- Drives the shoulder of a robot's arm. Positions are along its axis, from the point nearest the wheel's axis.
- Wheel: bronze, throated, module 2.5, 34 teeth, single start, right hand, cut for a worm of form ZA, 20° pressure angle and 26.5 mm pitch diameter; centres 55.75 mm.
- Two taper roller bearings, 15 × 35 × 11.75 mm, with their inner faces at 36 mm on either side.
- A belt pulley with a 14 mm keyed bore, 26 mm wide, centred at 71 mm on one side. On that side a lip seal runs on a 14 mm diameter from 50 to 57 mm.
- The piece goes in and out through the 35 mm bearing bores.
- Peak load: 240 N m at the wheel, 20 N m from the pulley, and 1,000 N of belt pull across the shaft. The load reverses.
- Greased and enclosed. 40 a year.

240 N m on an 85 mm wheel is 5.6 kN of thrust along this shaft, on a thread that slides under load. I turn thread and shaft in one piece from 42CrMo4, harden the thread by induction and grind it. The thread's tip is 31.5 mm, so it passes the 35 mm bores.

The wheel's 90 mm tip circle crosses the worm's pitch line over 30 mm; the thread is 36 mm long. Its root is 20.25 mm thick. With thrust, separating force, drive force and belt pull together, it bends at about 120 MPa.

20 mm shoulders at 36 mm on each side pass the thrust to the taper bearings, on ground 15 mm journals. The 14 mm stub passes the lip seal, runs out to 84 mm and carries the pulley on a 5 × 16 mm key. Where it meets the journal, 24 mm from the belt's middle, the belt pull gives about 90 MPa.

CAD program (CadQuery, mm):

```python
"""Shoulder worm. The pulley sits on its lower end."""

import math
import cadquery as cq

LEAD_IN = 0.5  # chamfer on seats, spigots and shaft ends
PRESS = 0.02
KEY_HEIGHT, KEY_DEPTH = 5, 3  # DIN 6885, for a width of 5: height, depth in the shaft
PRESSURE_ANGLE = 20

# A single-start, right-hand worm of form ZA (DIN 3975).
module = 2.5  # along the worm
pitch_diameter = 26.5
lead = math.pi * module

WORM_BACKLASH = 0.1
SHOULDER_DEPTH = 54
BEARING_BORE, BEARING_WIDTH = 15, 11.75
BIG_WORM_SEAT = 36
BIG_WORM_THREAD_HALF = 18
BIG_WORM_STUB = 14
PULLEY_WIDTH = (26, 28)
BELT_Y = -SHOULDER_DEPTH - 3 - PULLEY_WIDTH[1] / 2
PULLEY_KEY = (5, 16)

tip, collar, half = pitch_diameter + 2 * module, 20, BIG_WORM_THREAD_HALF
journal = round(BEARING_BORE + PRESS / 2, 3)  # k5, for a ground shaft
end, stub = BIG_WORM_SEAT + BEARING_WIDTH - 0.75, BELT_Y - PULLEY_WIDTH[0] / 2

worm = cq.Workplane("XY").cylinder(2 * half, tip / 2).edges("<Z or >Z").chamfer(2)

# A right-hand groove between two diameters, whose middle crosses +x at z = 0.
floor, mouth = pitch_diameter - 2.5 * module, tip + 0.4
slope = math.tan(math.radians(PRESSURE_ANGLE))
floor_width = lead / 2 + WORM_BACKLASH / 2 - 2.5 * module * slope
mouth_width = floor_width + (mouth - floor) * slope
turn = (
    cq.Workplane("XZ")
    .polyline([
        (floor / 2, -floor_width / 2),
        (mouth / 2, -mouth_width / 2),
        (mouth / 2, mouth_width / 2),
        (floor / 2, floor_width / 2),
    ])
    .close()
    .sweep(cq.Wire.makeHelix(lead, lead, floor / 2), isFrenet=True)
)
for k in range(math.floor(-half / lead - 0.5), math.ceil(half / lead + 0.5)):
    worm = worm.cut(turn.translate((0, 0, k * lead)))

collars = cq.Workplane("XY").cylinder(2 * BIG_WORM_SEAT, collar / 2).edges("<Z or >Z").chamfer(LEAD_IN)
journals = (
    cq.Workplane("XY")
    .cylinder(2 * end, journal / 2)
    .edges("<Z").chamfer(0.3)
    .edges(">Z").chamfer(LEAD_IN)
)
pulley_seat = (
    cq.Workplane("XY", origin=(0, 0, stub))
    .circle(BIG_WORM_STUB / 2)
    .extrude(-end - stub)
    .edges("<Z").chamfer(LEAD_IN)
)
shaft = collars.union(journals).union(pulley_seat)

# Closed keyway on the +x side
key_width, key_length = PULLEY_KEY
key_seat = (
    cq.Workplane("YZ", origin=(BIG_WORM_STUB / 2 - KEY_DEPTH, 0, BELT_Y))
    .slot2D(key_length, key_width, 90)
    .extrude(KEY_HEIGHT)
)

result = worm.union(shaft).cut(key_seat)
```
